Four cast feet carry a welded machine bed, and each needs a piece between casting and frame that lets the foot be unscrewed.

Measure from the foot's centre. The casting is 178 mm along the bed and 162 across, with a flat top. Its M12 thread, 28 mm deep, lies 48 mm from the centre toward the outside of the bed's long side. The frame's tubes are 60 mm wide. The long one's outer face is 15 mm out from the centre, and the end one's is 70 mm out.

The most loaded foot carries about 7 kN. The spanner must reach the screw from above with the bed finished. The piece is welded to the frame and painted. Build quantity: 80 a year, and one shape should serve all four corners.

A flat block does this: 140 × 160 × 20 mm, sawn from S235 bar and welded under the corner where both tubes meet.

It reaches 65 mm beyond the long tube's outer face. That puts the screw 33 mm outside the tube, where a key reaches it from above. The single hole is 13.5 mm, which gives M12 some play for the casting's tolerance. It lies on the block's centreline, so turning the block half round suits the opposite side.

The foot's centre is 15 mm off the tube's, so 7 kN bends the block with 105,000 N mm. Over 140 × 20 mm that is 11 MPa. The thickness is therefore ample, and it also keeps the seat flat near the weld.

The model, in FreeCAD:

```python
"""Corner pad."""

import FreeCAD as App
import Part
from FreeCAD import Vector

CLEAR = {3: 3.4, 4: 4.5, 5: 5.5, 6: 6.6, 8: 9, 10: 11, 12: 13.5, 16: 17.5}
PAD_T = 20
CORNER_PAD = (140, 160)
FOOT_BOLT = 48

length, width = CORNER_PAD
pad = Part.makeBox(length, width, PAD_T, Vector(-length / 2, -width / 2, 0))
hole = Part.makeCylinder(CLEAR[12] / 2, PAD_T, Vector(0, -FOOT_BOLT, 0))

result = pad.cut(hole)
Part.show(result)
```
